- Closes the rear of a 30 A receptacle, parts its terminals and leads five wires in.
- Datum: flange front and axis; angles anticlockwise from the front.
- Casing: seat at depth 51.2, open to 45.6 mm diameter, and to 8.8 mm round each wire, except for 10 mm lugs at radius 21 (90°, 270°). On the lugs' front stand bosses for the body screws, 7.6 mm across there and widening forward by 0.6° a side. A rib of 3.3 mm radius, centred at radius 27.9, 0°, must pass one way round only.
- Terminals at 45°, 135°, 225° and 315°, plate's outer face at radius 22.2; a fifth at 180°, radius 7. Each has a 15 × 2 mm plate ending at depth 51 and, 4.2 mm inside it, a 13 mm square clamp centred at depth 43. The clamp must not turn, but rocks up to 9° on 1.2 mm pegs, which stand on the plate's inner face on the side away from the wire.
- Wires: 16 to 8 AWG, insulation to 5.5 mm, centred between plate and clamp, 4.3 mm clockwise of the screw.
- A screwdriver reaches the fifth screw along 180°; its 8.6 mm collar must stay in.
- No clamping force; the fitter should see the wire. 50,000 a year.

With no clamping force to bear, this piece can be clear polycarbonate, flame rated and injection moulded in a polished tool. The fitter then sees the insulation in place.

Walls of 1.6 mm part the terminals, with a 1 mm lead-in at their front edge. The floor begins at depth 49.7, 0.2 mm behind the clamps, and so keeps them square. On the side away from the wire each pocket leaves 1.7 mm for the clamp to rock. Slots in the floor take the plates' ends.

A 50.8 mm rim lies on the casing's seat and is notched for the rib. The cap behind it passes the opening with 0.2 mm a side.

Each wire has a tower 10.8 mm tall. Its bore narrows from 6.0 to 5.8 mm, takes the insulation, then funnels to 4 mm within 2 mm, so the strands meet the gap. A 7 mm channel leads to the fifth screw and holds back its collar.

CAD program (FreeCAD, mm):

```python
"""Retainer."""

from math import radians, sqrt, tan
import FreeCAD as App
import Part
from FreeCAD import Vector

DRAFT = 0.6
PLAY = 0.2
SLOPE = tan(radians(DRAFT))
SLEEVE_D = 56.6
BORE_D = 53.2
FLOOR = 51.2
GROOVE_D = 3.2
GROOVE_AT = 27.9
OPENING_D = 45.6
LUG_D = 10
CASING_T = (SLEEVE_D - BORE_D) / 2
FACE = -0.5
BODY_SCREW_R = 21
GUIDE_PLAY = 0.15
POLES, GROUND_ANGLE = {"W": 45, "X": 315, "Y": 225, "Z": 135}, 180
SCREW_DEPTH = 43
PLATE_R = 22.2
PLATE_W = 15
PLATE_T = 2
PLATE_FRONT = 29.8
GROUND_PLATE_R = 7
PEG_H = 1.2
CLAMP_W = 13
WIRE_GAP = 4.2
GUIDE_END, POCKET_END = SCREW_DEPTH - CLAMP_W / 2 - PLAY, SCREW_DEPTH + CLAMP_W / 2 + PLAY
COLLAR_D = 8.6
COLLAR_TOP = 1.6
END_PLAY = 0.7
TAB_W = 10.4
WEB_R = GROUND_PLATE_R - PLATE_T
LENGTH, CAP_T, RIM_D, WALL, CHANNEL_W, LEAD_IN = 62.5, 1.2, 50.8, 1.6, 7, 1
POCKET_R, ROCK_ROOM = 21.8, 1.7  # room at the pegs' side of each clamp
WIRE_SIDE, WIRE_HOLE, TOWER_D = -4.3, 4, 8.4
FUNNEL_D, FUNNEL_L = 5.8, 2  # a tower takes the wire's insulation down to a short funnel, just behind the clamp


def place(angle, x=0, y=0):
    """A place across the axis, turned about it by that angle."""
    turn = App.Rotation(Vector(0, 0, 1), angle)
    return App.Placement(turn.multVec(Vector(x, y, 0)), turn)


BODY_SCREWS = [(0, BODY_SCREW_R), (0, -BODY_SCREW_R)]
TERMINALS = [*[(angle, PLATE_R) for angle in POLES.values()], (GROUND_ANGLE, GROUND_PLATE_R)]
WIRES = [place(angle, r - PLATE_T - WIRE_GAP / 2, WIRE_SIDE) for angle, r in TERMINALS]


def moved(shape, where):
    """A copy of the shape at that place."""
    shape = shape.copy()
    shape.Placement = where
    return shape


def pin(d, front, rear, slope=SLOPE):
    """A round boss or hole between two depths, of diameter d at its front and drafted from there."""
    long = rear - front
    if slope:
        return Part.makeCone(d / 2 - long * slope, d / 2, long, Vector(0, 0, -rear))
    return Part.makeCylinder(d / 2, long, Vector(0, 0, -rear))


def polygon(corners):
    """The closed wire through those corners."""
    return Part.makePolygon(corners + corners[:1])


def normals(points):
    """The outward direction of each side of a counterclockwise outline."""
    return [Vector(y2 - y1, x1 - x2, 0).normalize()
            for (x1, y1), (x2, y2) in zip(points, points[1:] + points[:1])]


def grown(points, by, depth):
    """The corners of an outline at that depth, with its sides moved out."""
    out = normals(points)
    return [Vector(x, y, -depth) + (a + b) * (by / (1 + a.dot(b)))
            for (x, y), a, b in zip(points, out[-1:] + out[:-1], out)]


def flared(points, front, rear, angle):
    """A room with that outline at its rear, widening to its front with sharp corners."""
    long = rear - front
    outline = polygon(grown(points, 0, rear))
    mouth = polygon(grown(points, long * tan(radians(angle)), front))
    return Part.makeLoft([outline, mouth], True)


def drafted(points, front, rear):
    """A block with that outline at its rear, narrowing to its front; its square inner corners become conical.

    The outline ends at an outer corner.
    """
    long = rear - front
    inset = long * SLOPE
    out = normals(points)
    foot, head = grown(points, 0, rear), grown(points, -inset, front)
    faces, edges = [Part.Face(polygon(foot))], []
    last = head[-1]
    for i, corner in enumerate(foot):
        a, b = out[i - 1], out[i]
        inner = a.cross(b).z < 0
        above = corner + Vector(0, 0, long)
        end = above - a * inset if inner else head[i]
        faces.append(Part.Face(polygon([foot[i - 1], corner, end, last])))
        edges.append(Part.LineSegment(last, end).toShape())
        last = end
        if inner:
            last = above - b * inset
            middle = above - (a + b).normalize() * inset
            faces.append(Part.LineSegment(corner, end).toShape().revolve(corner, Vector(0, 0, -1), 90))
            edges.append(Part.Arc(end, middle, last).toShape())
    faces.append(Part.Face(Part.Wire(edges)))
    return Part.makeSolid(Part.Shell(faces))


def line_pocket(wall):
    """The room of a line terminal, grown by a wall; it stands back from the channels between the poles."""
    apex, side, rock = sqrt(2) * (CHANNEL_W / 2 + WALL - wall), PLATE_W / 2 + GUIDE_PLAY + wall, CLAMP_W / 2 + ROCK_ROOM + wall
    step, end = PLATE_R - PLATE_T - PEG_H + wall, POCKET_R + WALL - wall
    return [(apex, 0), (apex + side, -side), (end, -side), (end, side), (step, side), (step, rock), (apex + rock, rock)]


def ground_pocket(wall):
    """The room of the ground terminal, grown by a wall: for its clamp, its plate and its screw's collar."""
    x = -CHANNEL_W / 2 - wall
    half = []
    for outer, width in ((WEB_R - PEG_H, CLAMP_W + 2 * ROCK_ROOM), (GROUND_PLATE_R + GUIDE_PLAY, PLATE_W + 2 * GUIDE_PLAY),
                         (GROUND_PLATE_R + COLLAR_TOP + END_PLAY, COLLAR_D + 4 * PLAY)):
        side = width / 2 + wall
        half += [(x, -side), (outer + wall, -side)]
        x = outer + wall
    return half + [(x, -y) for x, y in reversed(half)]


tower_h = LENGTH + FACE - FLOOR
pockets = ((line_pocket, GUIDE_END + PLAY, POLES.values()), (ground_pocket, PLATE_FRONT + PLAY, [GROUND_ANGLE]))
retainer = None

# Walls round the terminals, each with a lead-in; the screwdriver's channel to the ground screw
for pocket, front, angles in pockets:
    block = drafted(pocket(WALL), front, POCKET_END)
    room = flared(pocket(0), front, POCKET_END, DRAFT)
    lead_in = flared(pocket(0), front, front + LEAD_IN, 30)
    for angle in angles:
        turn = place(angle)
        walls = moved(block, turn)
        retainer = retainer.fuse(walls) if retainer else walls
        retainer = retainer.cut(moved(room, turn)).cut(moved(lead_in, turn))
channel = [(0, -CHANNEL_W / 2), (RIM_D, -CHANNEL_W / 2), (RIM_D, CHANNEL_W / 2), (0, CHANNEL_W / 2)]
retainer = retainer.cut(moved(flared(channel, PLATE_FRONT, POCKET_END, DRAFT), place(GROUND_ANGLE)))

# The rim lies on the casing's floor and passes its rib one way round only; slots take the plates' ends
rim_t = FLOOR - POCKET_END
seats = [place(angle, r - PLATE_T / 2) for angle, r in TERMINALS]
tabs = [place(angle, PLATE_R + RIM_D / 2) for angle in POLES.values()]
rim = Part.makeCylinder(RIM_D / 2, rim_t, Vector(0, 0, -FLOOR))
rim = rim.cut(Part.makeCylinder(GROOVE_D / 2 + CASING_T + PLAY, rim_t, Vector(GROOVE_AT, 0, -FLOOR)))
for places, length, width in (
    (seats, PLATE_T + 2 * GUIDE_PLAY, PLATE_W + 2 * GUIDE_PLAY),
    (WIRES, WIRE_GAP, WIRE_HOLE + PLAY),
    (tabs, RIM_D, TAB_W),
):
    slot = Part.makeBox(length, width, rim_t, Vector(-length / 2, -width / 2, -FLOOR))
    for where in places:
        rim = rim.cut(moved(slot, where))
retainer = retainer.fuse(rim)

# Cap, notched for the body screws' bosses, with five wire funnels
retainer = retainer.fuse(pin(OPENING_D - 2 * PLAY, FLOOR, FLOOR + CAP_T, 0))
for x, y in BODY_SCREWS:
    retainer = retainer.cut(moved(pin(LUG_D + 2 * PLAY, POCKET_END, FLOOR + CAP_T, 0), place(0, x, y)))
for wire in WIRES:
    retainer = retainer.fuse(moved(pin(TOWER_D, FLOOR, FLOOR + tower_h), wire))
    retainer = retainer.cut(moved(pin(FUNNEL_D, FLOOR + FUNNEL_L, FLOOR + tower_h, -SLOPE), wire))
    retainer = retainer.cut(moved(pin(WIRE_HOLE, FLOOR, FLOOR + FUNNEL_L, (WIRE_HOLE - FUNNEL_D) / 2 / FUNNEL_L), wire))

result = retainer.removeSplitter()
Part.show(result)
```
